- Sacrificial block that stops a robot's elbow when it runs past its travel. One stands at each end.
- Datum: elbow axis. The block stands in a ring-shaped groove of the arm, from radius 22.5 to 41 and 13 deep, against the flat side of a web.
- A steel dog comes round the groove and strikes it at a mean radius of 32.5. The dog spans radii 28.5 to 40 and stops 1 mm short of the groove's floor. It stands on a flat steel face, which runs 2 mm off the groove's open mouth.
- Energy: 25 J, to be taken within about 6° of travel. The force should stay near 8 kN.
- While it is crushed, the block must not press on the groove's walls.
- Renewed after each crash, by hand.
- 2,000 a year, plus spares.

To take 25 J in 3 mm, the block has to yield at a steady force and not spring back like rubber. Nylon does this at about 70 MPa. PA6 bar sawn to length is enough, as the piece is used once. It is bonded in, and prised off for renewal.

The size follows from the force. A section of 10 mm along the radius by 12 high gives 120 × 70 = 8.4 kN. Then 25 J takes 25/8.4 = 3.0 mm, or 5.2° at radius 32.5. The block is 10 mm long in the direction of the blow, so it ends 30% shorter.

Its section then grows to 120/0.7 = 171 mm², in a groove of 18.5 × 13 = 240 mm², so it has room to spread. It starts with 5 mm free inside and 3.5 outside. Spread evenly, it gets 12 mm wide and 14.3 high. So it stays clear of both side walls, but rises 1.3 mm out of the groove, 0.7 short of the steel face that carries the dog. Should its middle bulge that far, it can still spread sideways.

The dog covers 9 × 11 mm of the face, about four fifths, and the 70 MPa is a general figure. A crash test has to confirm both.

The model, in CadQuery:

```python
"""J3 stop buffer. The origin is the block's middle. x runs outward from the elbow axis, which lies at x = -32.5; y runs along the blow, and z toward the groove's floor."""

import cadquery as cq

PAD_H = 12
pad = (32.5, 10, 17, 10)

block = cq.Workplane("XY").box(pad[3], pad[1], PAD_H)

result = block
```
